Finger and thumb, often oily, turn this screw to set a pair of locking pliers to the size of an oil filter. It runs in an M7 × 1 bush 8.5 mm long; measured forward from the bush's rear face, its tip must reach from 39.5 mm down to 10.4 mm, pushing a sliding strut that bears on it 1.2 mm off the axis with 2.6 kN. The tool may be no thicker than 20 mm, it lives in damp toolboxes, and 100,000 screws are needed a year.

At this volume the screw is cold formed from 23MnB4 wire: the shank is extruded, the knob upset, and the thread and knurl rolled. It is then hardened and nickel plated.

The shank is 46.3 mm long, which leaves 6.8 mm between knob and bush at the deepest setting. The thread starts 2 mm behind the tip, so at the outermost setting it still fills practically the whole bush.

The plain tip is 5.6 mm in diameter, just under the thread's 5.77 mm root, so it passes through the bush. Thrust gives 2,600 / 24.6 = 106 MPa there. The 1.2 mm offset adds 32 × 2,600 × 1.2 / (π × 5.6³) = 181 MPa, about 290 MPa in all, which the hardened steel bears easily.

The knob is 13.4 mm across and 7.5 mm long, well inside the tool's thickness. A diamond knurl 0.35 mm deep gives oily fingers a hold, and 1 mm edge radii keep the rims from cutting them. There is no stop against winding the screw right out.

CAD program (CadQuery, mm):

```python
"""Adjusting screw, drawn upright: z = 0 is the knob's front face, and the tip points to -z.

KNOB_X and PIVOT_D are places in the whole tool, where x runs rearward and the bush's rear face is at x = 112.5.
They serve only to give the shank's length.
"""

import cadquery as cq

PIVOT_D = (70, 5.3)  # centre of the round head of the strut that bears on the tip
HEAD_REAR_R = 5
SCREW_D = 7
KNOB_X = 121.3
KNOB_D = 13.4
KNOB_L = 7.5
KNOB_R = 1
KNURLS, KNURL_ANGLE, KNURL_DEPTH = 28, 30, 0.35
TIP_D = 5.6
TIP_L = 2
SCREW_L = KNOB_X - PIVOT_D[0] - HEAD_REAR_R


def screw_shank(d):
    """Half outline of the plain tip and the threaded length, below z = 0."""
    start = TIP_L - SCREW_L
    return [(0, -SCREW_L), (TIP_D / 2, -SCREW_L), (TIP_D / 2, start), (d / 2, start + (d - TIP_D) / 2), (d / 2, 0)]


screw = (
    cq.Workplane("XZ")
    .polyline([*screw_shank(SCREW_D), (KNOB_D / 2, 0), (KNOB_D / 2, KNOB_L), (0, KNOB_L)])
    .close()
    .revolve(360, (0, 0, 0), (0, 1, 0))
)
screw = screw.edges(cq.selectors.RadiusNthSelector(1)).edges(">Z").fillet(0.3)
screw = screw.edges(cq.selectors.RadiusNthSelector(-1)).fillet(KNOB_R)
screw = screw.faces("<Z").edges().fillet(0.3)

for hand in (1, -1):  # diamond knurl
    cutter = (
        cq.Workplane("XY")
        .box(KNURL_DEPTH * 2 ** 0.5, KNURL_DEPTH * 2 ** 0.5, 2 * KNOB_L)
        .rotate((0, 0, 0), (0, 0, 1), 45)
        .rotate((0, 0, 0), (1, 0, 0), hand * KNURL_ANGLE)
        .val()
    )
    grooves = (
        cq.Workplane("XY", origin=(0, 0, KNOB_L / 2))
        .polarArray(KNOB_D / 2, 90 * hand / KNURLS, 360, KNURLS)
        .eachpoint(lambda loc: cutter.moved(loc))
    )
    screw = screw.cut(grooves)

result = screw
```
